The upper half of a toy car's body. It closes over the electronics, carries a turret and rests on two ball necks.

Datum: middle of the joint with the lower half; x lengthwise, z up.

- Lower half: a rim of 100 × 71 mm, narrowing from x ±37 to 66 mm at x −50 and 62 mm at x 50. Its sides bulge to 73.4 mm from x −9 to 29, with bands to 75 mm, and 43 mm round collars reach x ±57. Sockets of 5.6 mm, 1.2 mm deep, at (±42, ±26). Its 2.6 mm screws reach 5 mm above the joint.
- Necks: ball centres at x ±52, ball radius 17.5 mm, swinging up to 40°. Each has an upright 4 mm pin ending at z 20 in a 3.4 mm flat.
- Turret foot: up to 44.8 mm across, centred at x 21, seat at z 29.5. Its four 5.4 mm bosses, at x 11 and 31, y ±8, reach 1.2 mm below the seat and are screwed from beneath.
- The turret's plug, 22 × 4.5 mm, passes through at x 21.
- Plugs inside stand up to z 22.6.
- Load: a child's lean presses up to 200 N onto a neck pin.
- Dry floors, drops and knocks.
- 100,000 a year.

The shell has to be light, tough and cheap to repeat, so it is injection moulded in ABS with 1.4 mm walls, parted at its rim. Screw bosses of 5.4 mm reach 1.2 mm past the joint and nest in the lower half, which locates the halves without separate pegs. Cored only as deep as the screws need, to z 7, these bosses would be solid above, about 5.7 mm thick on a 1.4 mm wall: they would leave sink marks on the shoulders and slow every shot. So their cores run on, with the same taper, to 1.4 mm from the outer face: to z 17 at x −42 and z 21.1 at x 42. That leaves a ring of 1.7 to 2.1 mm, at its root still half as thick again as the wall, so a faint sink can remain. The core pins are slender, up to 22 mm long and 2.1 mm thick at the foot; the gate stays away from them, lest the melt bend them.

Each neck has a socket of 18 mm radius, 0.5 mm clear of the ball. The 200 N arrives on the pin's 3.4 mm end: 200 / 9.1 = 22 MPa. A plain collar wall would take that as a point load, so a 2.8 mm wide arch, 0.4 mm clear of the ball, runs round the collar and a pad surrounds the pin's hole.

A raised round platform brings the seat to z 29.5. Four cups in it take the turret's bosses, and a 23 × 6.5 mm slot lets the plug through. The straps, vents and spine are low reliefs on the outside for looks.

The model, in build123d:

```python
"""Hull top."""

import functools
import math
from build123d import *

WALL = 1.4
RIB = 1.2
DRAFT, RIB_DRAFT = 1.5, 0.6
BLEND = 3                                    # edge radius of the hull
PLAY = 0.2                                   # on the diameter of a moulded bearing
PILOT_D = 2.05
CLEAR_D = 2.9
WELL_D = 5.6
BOSS_D, WELL_BOSS_D, NEST, SEAT = 5.4, 8.2, 1.2, 3
NECK_X = 52                                  # centre of each ball neck
BALL_R = 17.5
COLLAR_R, COLLAR_LIP = 21.5, 5
GIMBAL_PIN = 4
YAW_PIN_END = 20
HULL_L, HULL_W, HULL_BOTTOM = 50, 35.5, 22
BULGE, BANDS = (-9, 29, 1.2), [(-3.5, 3.5, 2), (8, 21, 2)]                            # on the hull's sides: from, to, height
HULL_SCREWS = [(x, y) for x in (-42, 42) for y in (-26, 26)]
PILOT_TOP = {-42: 17, 42: 21.1}              # by the screw's x: the cores end a wall's thickness under the sloping shoulders
TURRET_X, SEAT_Z = 21, 29.5
PEDESTAL_SCREWS = [(x, y) for x in (-10, 10) for y in (-8, 8)]
PLUG_SLOT = (11.5, 3.25)                                                              # half sizes: the turret's plug goes through
BAY = (34, 14, 33, 17.5)
LEDGE = 1


def sin(a):
    return math.sin(math.radians(a))


def cos(a):
    return math.cos(math.radians(a))


def tan(a):
    return math.tan(math.radians(a))


def polar(r, a):
    return r * cos(a), r * sin(a)


def bearing(p, q):
    return math.degrees(math.atan2(q[1] - p[1], q[0] - p[0]))


def post(x, y, tip, root, d, draft=RIB_DRAFT):
    """A boss or cored hole along Z: d at its tip, growing toward its root."""
    high, at = abs(root - tip), Plane((x, y, tip), x_dir=(1, 0, 0), z_dir=(0, 0, root - tip))
    return Solid.make_cone(d / 2, d / 2 + high * tan(draft), high, at) if draft else Solid.make_cylinder(d / 2, high, at)


def rod(a, b, d):
    way = Vector(b) - Vector(a)
    return Solid.make_cylinder(d / 2, way.length, Plane(a, z_dir=way))


def grown(points, by):
    """A polygon with each side moved outward."""
    hand = math.copysign(1, sum(p[0] * q[1] - q[0] * p[1] for p, q in zip(points, points[1:] + points[:1])))
    out = []
    for before, p, after in zip(points[-1:] + points[:-1], points, points[1:] + points[:1]):
        m, n = polar(hand, bearing(before, p) - 90), polar(hand, bearing(p, after) - 90)
        f = by / (1 + m[0] * n[0] + m[1] * n[1])
        out.append((p[0] + f * (m[0] + n[0]), p[1] + f * (m[1] + n[1])))
    return out


def between(points, z, others, other_z):
    """The flat-sided solid between two outlines whose sides are parallel."""
    top, foot = [(*p, z) for p in points], [(*p, other_z) for p in others]
    sides = [(top[k - 1], top[k], foot[k], foot[k - 1]) for k in range(len(top))]
    return Solid(Shell([Face(Wire.make_polygon(corners)) for corners in (top, foot, *sides)]))


def pad(points, tip, root, draft=RIB_DRAFT):
    """A flat-sided pad or pocket along Z: the outline at its tip, growing toward its root."""
    return between(points, tip, grown(points, abs(root - tip) * tan(draft)), root)


def rib(x0, x1, y0, y1, tip, root, draft=RIB_DRAFT):
    return pad([(x0, y0), (x1, y0), (x1, y1), (x0, y1)], tip, root, draft)


def both(points):
    """An outline from its half at +y."""
    return points + [(x, -y) for x, y in reversed(points) if y]


def turned(profile, axis=Axis.Z):
    """A solid of revolution from (radius, place along the axis)."""
    out = Vector(1, 0, 0) if abs(axis.direction.Z) > 0.5 else Vector(0, 0, -1)
    return Solid.revolve(Face(Wire.make_polygon([axis.position + out * r + axis.direction * h for r, h in profile])), 360, axis)


def upper(solid):
    return solid.split(Plane.XY, Keep.TOP)


def faceted(facets, inset):
    """The convex half body above z = 0 that the facets bound, each through three points and mirrored in y, with blended edges."""
    stock = Solid.make_box(240, 240, 80, Plane((-120, -120, -9)))
    for corners in facets:
        a, b, c = (Vector(p) for p in corners)
        normal = (b - a).cross(c - a).normalized()
        normal *= math.copysign(1, normal.dot(a))
        for m in (1, -1) if abs(normal.Y) > 1e-6 else (1,):
            n = Vector(normal.X, m * normal.Y, normal.Z)
            stock = stock.split(Plane(n * (normal.dot(a) - BLEND), z_dir=n), Keep.BOTTOM)
    return upper(stock.offset_3d(None, BLEND - inset, kind=Kind.ARC))


def along_y(p, q):
    """The facet across the body through two points (x, z) of its side view."""
    return (p[0], 0, p[1]), (q[0], 0, q[1]), (p[0], 1, p[1])


def upright(p, q):
    """The drafted facet on two points (x, y) of the parting."""
    lean = polar(10 * tan(DRAFT), bearing(p, q) + 90)
    way = -math.copysign(1, lean[0] * p[0] + lean[1] * p[1])
    return (*p, 0), (*q, 0), (p[0] + way * lean[0], p[1] + way * lean[1], 10)


def screw_bosses(places, roof):
    """Bosses that reach past the parting into their mates, and their pilot holes."""
    bosses = [post(x, y, -NEST, roof, BOSS_D) for x, y in places]
    return bosses, [post(x, y, PILOT_TOP[x], -NEST, PILOT_D + 0.03 - 2 * (PILOT_TOP[x] + NEST) * tan(RIB_DRAFT)) for x, y in places]      # 2.08 at the mouth


def screw_wells(places, roof):
    """The mates of those bosses, and their nests, clearance holes and wells."""
    holes = [h for x, y in places for h in (post(x, y, NEST, -1, BOSS_D + PLAY), post(x, y, 0, SEAT, CLEAR_D, 0), post(x, y, SEAT, roof, WELL_D))]
    return [post(x, y, 0, roof, WELL_BOSS_D) for x, y in places], holes


def within(solids, skin):
    return [s for solid in solids for s in (solid & skin).solids()]


def hull_facets(top):
    plan = [(-HULL_L, 0), (-HULL_L, 33), (-37, HULL_W), (37, HULL_W), (HULL_L, 31), (HULL_L, 0)]
    if top:
        side = [(-HULL_L, 22.5), (-30, 26.5), (-6, 28.5), (30, 27.5), (HULL_L, 22.5)]
        shoulders = [((-HULL_L, 34, 13.5), (0, 35, 19), (0, 27.5, 25)), ((0, 35, 19), (23, 35, 20.5), (23, 28, 25.5)), ((23, 35, 20.5), (HULL_L, 33, 17), (23, 28, 25.5)),
                     ((-HULL_L, 9, 22.5), (-6, 15, 28.5), (-6, 28, 24.6)), ((-6, 15, 28.5), (30, 17, 27.5), (30, 28, 25.3))]
    else:
        side = [(-HULL_L, 21.8), (-46, HULL_BOTTOM + 2), (-33, HULL_BOTTOM + 2), (HULL_L, HULL_BOTTOM - 0.3)]
        shoulders = [((-HULL_L, 35, 17.5), (HULL_L, 35, 18), (0, 30, HULL_BOTTOM + 0.6))]
    return [*map(upright, plan, plan[1:]), *map(along_y, side, side[1:]), *shoulders]


def side_plates(x0, x1, high, top, inset=0.0):
    """A bevelled plate on each side of the hull."""
    e, y, tall = inset * tan(22.5), HULL_W + high - inset, (18.6 if top else 17) - high / 2 - 0.7 * inset
    plate = pad([(x0 + e, y), (x1 - e, y), (x1 - e + 5, y - 5), (x0 + e - 5, y - 5)], 0, 25, -DRAFT)
    plate = plate.split(Plane((0, y, tall), z_dir=(0, sin(20), cos(20))), Keep.BOTTOM)
    return [plate, plate.mirror(Plane.XZ)]


@functools.cache
def hull_skin(top, inset):
    """Half the hull, solid, standing on its parting."""
    end, r = NECK_X + COLLAR_LIP - inset, COLLAR_R - inset
    collars = [upper(turned([(0, s * (HULL_L - 5)), (r, s * (HULL_L - 5)), (r, s * (end - 2.5)), (r - 1.4, s * (end - 0.5)), (0, s * (end + 3))], Axis.X)) for s in (1, -1)]
    with BuildPart() as skin:
        add(faceted(hull_facets(top), inset))
        add(collars + side_plates(*BULGE, top, inset))
        if top:
            add(turned([(0, 21), (29 - 1.4 * inset, 21), (22.5 - inset / 2, SEAT_Z - inset), (0, SEAT_Z - inset)]).moved(Pos(TURRET_X, 0, 0)))
    return skin.part


def hull_half(top):
    """Shell, side bands, sockets and screw bosses that both halves of the hull have."""
    roof = 32
    bosses, holes = (screw_bosses if top else screw_wells)(HULL_SCREWS, roof)
    bands = [plate for band in BANDS for plate in side_plates(*band, top)]
    sockets = [Solid.make_sphere(BALL_R + 0.5, Plane((s * NECK_X, 0, 0), x_dir=(0, 0, -1), z_dir=(1, 0, 0))) for s in (1, -1)]
    mouths = [rod((s * (NECK_X + 4), 0, 0), (s * (NECK_X + 12), 0, 0), 2 * BALL_R + 0.4) for s in (1, -1)]
    with BuildPart() as half:
        add(hull_skin(top, 0))
        add(bands)
        add(hull_trim() if top else rib(-BAY[0] - LEDGE - RIB, BAY[0] + LEDGE + RIB, BAY[2] - 4, BAY[2] + WALL, HULL_BOTTOM, 16))      # the lower half has a skirt here, over the edge of its battery door
        add(hull_skin(top, WALL), mode=Mode.SUBTRACT)
        add(sockets + mouths, mode=Mode.SUBTRACT)
        pads = [post(s * NECK_X, 0, BALL_R + 0.5, roof, GIMBAL_PIN + 3) for s in (1, -1)]
        if top:      # an arch in each collar takes the hull's load onto the neck's pin
            pads += [rib(s * NECK_X - 1.4, s * NECK_X + 1.4, -COLLAR_R, COLLAR_R, 0, roof) - rod((s * (NECK_X - 3), 0, 0), (s * (NECK_X + 3), 0, 0), 2 * BALL_R + 0.8) for s in (1, -1)]
        add(within(bosses + pads, hull_skin(top, WALL / 2) + Solid.make_box(96, 60, 2, Plane((-48, -30, -2)))))
        add(holes + [post(s * NECK_X, 0, YAW_PIN_END + PLAY, BALL_R - 1, GIMBAL_PIN + PLAY, 0) for s in (1, -1)], mode=Mode.SUBTRACT)
    return half.part


def hull_trim():
    """Spine, diamond, vents and intakes on the hull's deck, the straps over its shoulders, and a stud on each broad band."""
    spine, diamond = pad(both([(-47, 5), (-36, 9), (-8, 12)]), 32, 20, DRAFT), pad(both([(-40, 0), (-25, 5.5), (-14, 0)]), 32, 20, DRAFT)
    vents = [pad([(x, s * 14), (x + 2, s * 14), (x + 7, s * 21), (x + 5, s * 21)], 32, 18) for x in (-38, -31, -24) for s in (1, -1)]
    intakes = [pad([(-10, s * 10), (-6, s * 10), (-6, s * 22), (-15, s * 22)], 32, 18, DRAFT) for s in (1, -1)]
    x0, x1, high = BANDS[1]
    straps = [rib(x0, x1, s * 22, s * (HULL_W + 0.4), 32, 16) for s in (1, -1)]
    face = HULL_W + high - 11.5 * tan(DRAFT)
    studs = [rod(((x0 + x1) / 2, s * (face - 1), 11.5), ((x0 + x1) / 2, s * (face + 0.18), 11.5), 4) for s in (1, -1)]
    reliefs = [([spine, *vents, *straps], 0.7), (intakes, 0.95), ([diamond], 1.4)]
    return [solid for solids, high in reliefs for solid in within(solids, faceted(hull_facets(True), -high))] + studs


def pedestal_screws():
    return [(TURRET_X + x, y) for x, y in PEDESTAL_SCREWS]


def plug_slot(z0, z1):
    """The way for the turret's plug and leads."""
    return rib(-PLUG_SLOT[0], PLUG_SLOT[0], -PLUG_SLOT[1], PLUG_SLOT[1], z0, z1, 0)


cup = SEAT_Z - NEST
with BuildPart() as shell:
    add(hull_half(True))
    add([post(x, y, cup - WALL, SEAT_Z - 1, WELL_BOSS_D + 0.4) for x, y in pedestal_screws()])
    add([hole for x, y in pedestal_screws() for hole in (post(x, y, cup, SEAT_Z + 1, BOSS_D + PLAY), post(x, y, cup - 2, cup + 1, CLEAR_D, 0))], mode=Mode.SUBTRACT)
    add(plug_slot(SEAT_Z - 3, SEAT_Z + 1).moved(Pos(TURRET_X, 0, 0)), mode=Mode.SUBTRACT)

result = shell.part
```
